In the steering of a driverless vehicle, a pinion turns a large gear through this intermediate gear, which runs in a closed, greased case at up to 19 rpm, back and forth. Taking the underside of the large gear as datum, that gear has 76 teeth of module 3 at 20° and is 12 mm wide, 159 mm away between centres; the pinion has 19 teeth, spans −1 to 13 mm, and is 73.5 mm away; and a fixed pin carries a 6203 ball bearing (17 × 40 × 12) from 0 to 12 mm, held by a circlip 21 mm across on top. The tooth load peaks at 2.1 kN in either direction, the case leaves a radius of 52 mm and heights from −2 to 18 mm, and we make 40 a year.

The centre distances fix the tooth count: 2 × 159 / 3 − 76 = 30 teeth, and the pinion agrees. The tips are then 96 mm across, 4 mm clear of the case wall.

An intermediate gear's teeth bend both ways in every turn, so I choose 42CrMo4. At 2.1 kN on 12 mm of face, the root stress is 2,100 / (12 × 3 × 0.36) = 162 MPa. The blank is turned and the teeth are hobbed, thinned by 0.12 mm for backlash.

The gear is 14 mm wide from the datum. It covers the large gear's whole face, and the bearing sits centrally behind that mesh. The bearing presses into a 39.98 mm seat, 12 mm deep with a 0.5 mm lead-in. The last 2 mm form a lip with a 36 mm hole: it stops the outer ring, and the circlip passes through it freely.

The model, in CadQuery:

```python
"""Idler gear."""

import math
import cadquery as cq

MODULE = 3
BACKLASH = 0.12
IDLER_TEETH = 30
IDLER_T = 14
BEARINGS = {"6204": (20, 47, 14, 28.6), "6203": (17, 40, 12, 24.4), "6006": (30, 55, 13, 38), "6300": (10, 35, 11, 17.5)}  # bore, outside, width, over the inner ring
TIGHT = 0.02


def polar(r, angle):
    return r * math.cos(math.radians(angle)), r * math.sin(math.radians(angle))


def turned(profile):
    """A solid turned about z from its half section, given as (radius, z)."""
    return cq.Workplane("XZ").polyline(profile).close().revolve(360, (0, 0), (0, 1))


def gear_outline(teeth):
    """Involute teeth of 20 degrees, the first on +x."""
    pitch = MODULE * teeth / 2
    base, root, tip = pitch * math.cos(math.radians(20)), pitch - 1.25 * MODULE, pitch + MODULE
    roll = lambda r: math.degrees(math.tan(math.acos(min(base / r, 1))) - math.acos(min(base / r, 1)))
    half = lambda r: math.degrees((math.pi * MODULE / 2 - BACKLASH) / 2 / pitch) + roll(pitch) - roll(r)
    radii = [base + (tip - base) * (k / 5) ** 1.5 for k in range(6)]
    outline = cq.Workplane("XY").moveTo(*polar(root, -half(root)))
    for k in range(teeth):
        mid = 360 * k / teeth
        outline = (
            outline.lineTo(*polar(base, mid - half(base)))
            .spline([polar(r, mid - half(r)) for r in radii[1:]], includeCurrent=True)
            .threePointArc(polar(tip, mid), polar(tip, mid + half(tip)))
            .spline([polar(r, mid + half(r)) for r in radii[-2::-1]], includeCurrent=True)
            .lineTo(*polar(root, mid + half(root)))
            .threePointArc(polar(root, mid + 180 / teeth), polar(root, mid + 360 / teeth - half(root)))
        )
    return outline.close()


def idler_profile():
    _, outside, wide, _ = BEARINGS["6203"]
    seat, tip = (outside - TIGHT) / 2, MODULE * (IDLER_TEETH + 2) / 2
    return [(seat + 0.5, 0), (tip, 0), (tip, IDLER_T), (seat - 2, IDLER_T), (seat - 2, wide), (seat, wide), (seat, 0.5)]


result = (
    gear_outline(IDLER_TEETH)
    .extrude(IDLER_T)
    .cut(turned([(0, 0), idler_profile()[0], *idler_profile()[:2:-1], (0, IDLER_T)]))  # 6203, with a lip
)
```
